Design the frame that joins the driven wheels of a 10 kg indoor robot to the bridge carrying its castors and mast. Take x forward, y left, and z up from the frame's underside; the axle is at x 8, z 44. Motor brackets have upright outer faces at y ±147 and M5 points underneath at x −8 and 24, y ±107 and ±125. Wheel carriers bolt to them from outside with four M4 on a 58 mm circle, and gearbox screw heads stand out within 37 mm, centred 7 mm below the axle. The bridge is 294 mm wide, starts at x 288 and has M5 side holes at x 300 and 354, z 18. A battery stand needs M4 at x −25 and 9, y ±22. The surrounding tub is 306 mm wide inside, and is held from below by six M4 screws into nuts pressed into the frame, at x 15, y ±60 and at x 235 and 352, y ±120. Three cover posts stand on the frame and need M4 at x 25, y 0 and at x 240, y ±58. The control board needs four pressed-in M3 standoffs at x 63 and 193, y ±63. When the mast hits a desk, 35 N m of bending passes back from the bridge. Build rate: five a year.

The 35 N m has to travel from the bridge to the wheels, so I make a channel whose 30 mm side flanges run unbroken between them. It is 2 mm 5052-H32, laser-cut and bent, which needs no tooling of its own.

The weakest place is at the first bridge bolt, where a large window leaves 21 mm of floor each side. Each flange with its strip has a section modulus of about 375 mm³, so the stress is 35,000 / 2 / 375 = 47 MPa, well within this alloy.

At the axle each flange rises to 72 mm and sits between bracket and carrier, so the same four screws clamp all three. A 39 mm window there clears the gearbox screw heads. A round corner of radius 12 separates the tail flange from the side flanges, so the bends do not meet. Five floor windows save about 0.28 kg.

CAD program (CadQuery, mm):

```python
"""Chassis."""

from math import cos, radians, sin
import cadquery as cq

SIDES = (1, -1)  # left, right
WHEEL_D = 180
AXLE_X, AXLE_Z = 8, WHEEL_D / 2
CARRIER_PCD = 58
GEARBOX_DROP = 7
BRACKET_W = 56
BRACKET_R = 7
BRACKET_BOLTS = [(x, y) for x in (-16, 16) for y in (-22, -40)]
TUB_Z = 44
TUB_T = 2
POSTS = {"rear": (25, (0,)), "middle": (240, (58, -58)), "front": (486, (88, -88, 30, -30))}  # x, and the y of each
PLATE_T, CHASSIS_T, BEND_R = 3, 2, 3
CHASSIS_Z = TUB_Z + TUB_T
CHASSIS_TAIL, CHASSIS_NOSE, CHASSIS_W, FLANGE_FROM, FLANGE_H = -37, 366, 298, AXLE_X - BRACKET_W / 2, 30
UPSTAND_BLEND, UPSTAND_WINDOW_D = 12, 39  # each side flange rises between motor bracket and wheel carrier; its window clears the gearbox's screws
CHASSIS_RELIEF_R = FLANGE_FROM - CHASSIS_TAIL - CHASSIS_T - BEND_R  # a round corner between the tail flange and each side flange
UPSTAND_HOLE_D, BRACKET_HOLE_D = 5, 6  # play for the bend that lies between these holes
MOTOR_Y = CHASSIS_W / 2 - CHASSIS_T - PLATE_T
CHASSIS_WINDOWS = [(128, 0, 110, 100), (135, 102, 150, 60), (135, -102, 150, 60), (228, 0, 46, 90), (302, 0, 76, 256)]  # x, y, length, width
TUB_SCREWS = [(x, s * y) for x, y in ((15, 60), (235, 120), (352, 120)) for s in SIDES]
BRIDGE_BOLT_X = (300, 354)
BRIDGE_BOLT_Z = 64
STAND_X = (-25, 9)
STAND_Y = 22
BOARD_X = 128
BOARD_HOLES = [(a * 65, b * 63) for a in SIDES for b in SIDES]
CLEAR = {2.2: 2.6, 2.9: 3.2, 3: 3.4, 4: 4.5, 5: 5.5, 6: 6.6}
CLINCH = {4: (5.4, 7.9, 2), 5: (6.4, 8.7, 2), 6: (8.7, 11, 4)}  # shank, body, height
STANDOFF_D = 4.2


def polar(radius, angle):
    return radius * cos(radians(angle)), radius * sin(radians(angle))


BRACKET_HOLES = [(AXLE_X + x, s * (MOTOR_Y + PLATE_T + y)) for s in SIDES for x, y in BRACKET_BOLTS]
CARRIER_BOLTS = [polar(CARRIER_PCD / 2, 45 + k * 90) for k in range(4)]
BRIDGE_BOLTS = [(x, BRIDGE_BOLT_Z - CHASSIS_Z) for x in BRIDGE_BOLT_X]
STAND_HOLES = [(x, s * STAND_Y) for x in STAND_X for s in SIDES]
POST_HOLES = {row: [(x, y) for y in places] for row, (x, places) in POSTS.items()}


def drill(body, plane, places, diameter):
    """Holes along the plane's normal, right through the piece."""
    return body.cut(cq.Workplane(plane).pushPoints(places).circle(diameter / 2).extrude(half, both=True))


# A channel that carries all that the tub hides; its side flanges run unbroken from the wheel carriers to the bridge
half, bend, axle_z = CHASSIS_W / 2, CHASSIS_T + BEND_R, AXLE_Z - CHASSIS_Z
tail, front, top = half - bend - CHASSIS_RELIEF_R, FLANGE_FROM + BRACKET_W, axle_z + BRACKET_W / 2

tail_flange = (
    cq.Workplane("XZ")
    .moveTo(CHASSIS_TAIL, FLANGE_H)
    .lineTo(CHASSIS_TAIL, bend)
    .tangentArcPoint((CHASSIS_TAIL + bend, 0), relative=False)
    .lineTo(FLANGE_FROM, 0)
    .lineTo(FLANGE_FROM, CHASSIS_T)
    .lineTo(CHASSIS_TAIL + bend, CHASSIS_T)
    .tangentArcPoint((CHASSIS_TAIL + CHASSIS_T, bend), relative=False)
    .lineTo(CHASSIS_TAIL + CHASSIS_T, FLANGE_H)
    .close()
    .extrude(tail, both=True)
)
channel = (
    cq.Workplane("YZ")
    .workplane(offset=FLANGE_FROM)
    .moveTo(-half, FLANGE_H)
    .lineTo(-half, bend)
    .tangentArcPoint((-half + bend, 0), relative=False)
    .lineTo(half - bend, 0)
    .tangentArcPoint((half, bend), relative=False)
    .lineTo(half, FLANGE_H)
    .lineTo(half - CHASSIS_T, FLANGE_H)
    .lineTo(half - CHASSIS_T, bend)
    .tangentArcPoint((half - bend, CHASSIS_T), relative=False)
    .lineTo(-half + bend, CHASSIS_T)
    .tangentArcPoint((-half + CHASSIS_T, bend), relative=False)
    .lineTo(-half + CHASSIS_T, FLANGE_H)
    .close()
    .extrude(CHASSIS_NOSE - FLANGE_FROM)
)
chassis = channel.union(tail_flange)

for s in SIDES:
    y = s * (half - CHASSIS_T / 2)
    upstand = (
        cq.Workplane("XZ", origin=(0, y, 0))
        .polyline([(FLANGE_FROM, bend), (CHASSIS_NOSE, bend), (CHASSIS_NOSE, FLANGE_H), (front, FLANGE_H), (front, top), (FLANGE_FROM, top)])
        .close()
        .extrude(CHASSIS_T / 2, both=True)
        .edges("|Y and >Z")
        .fillet(BRACKET_R)
        .edges(cq.selectors.NearestToPointSelector((front, y, FLANGE_H)))
        .fillet(UPSTAND_BLEND)
    )
    chassis = chassis.union(upstand)

relief = (
    cq.Workplane("XY", origin=(CHASSIS_TAIL + bend, 0, 0))
    .box(CHASSIS_RELIEF_R, 2 * (half - bend), CHASSIS_T, centered=(False, True, False))
    .cut(
        cq.Workplane("XY")
        .pushPoints([(CHASSIS_TAIL + bend, s * (half - bend)) for s in SIDES])
        .circle(CHASSIS_RELIEF_R)
        .extrude(CHASSIS_T)
    )
)
chassis = chassis.union(relief)

for x, y, length, width in CHASSIS_WINDOWS:
    window = (
        cq.Workplane("XY", origin=(x, y, 0))
        .box(length, width, CHASSIS_T, centered=(True, True, False))
        .edges("|Z")
        .fillet(12)
    )
    chassis = chassis.cut(window)

chassis = drill(chassis, "XY", TUB_SCREWS, CLINCH[4][0])
chassis = drill(chassis, "XY", POST_HOLES["rear"] + POST_HOLES["middle"] + STAND_HOLES, CLEAR[4])
chassis = drill(chassis, "XY", BRACKET_HOLES, BRACKET_HOLE_D)
chassis = drill(chassis, "XZ", [(AXLE_X + x, axle_z + z) for x, z in CARRIER_BOLTS], UPSTAND_HOLE_D)
chassis = drill(chassis, "XZ", [(AXLE_X, axle_z - GEARBOX_DROP)], UPSTAND_WINDOW_D)
chassis = drill(chassis, "XY", [(BOARD_X + x, y) for x, y in BOARD_HOLES], STANDOFF_D)
chassis = drill(chassis, "XZ", BRIDGE_BOLTS, CLEAR[5])

result = chassis
```
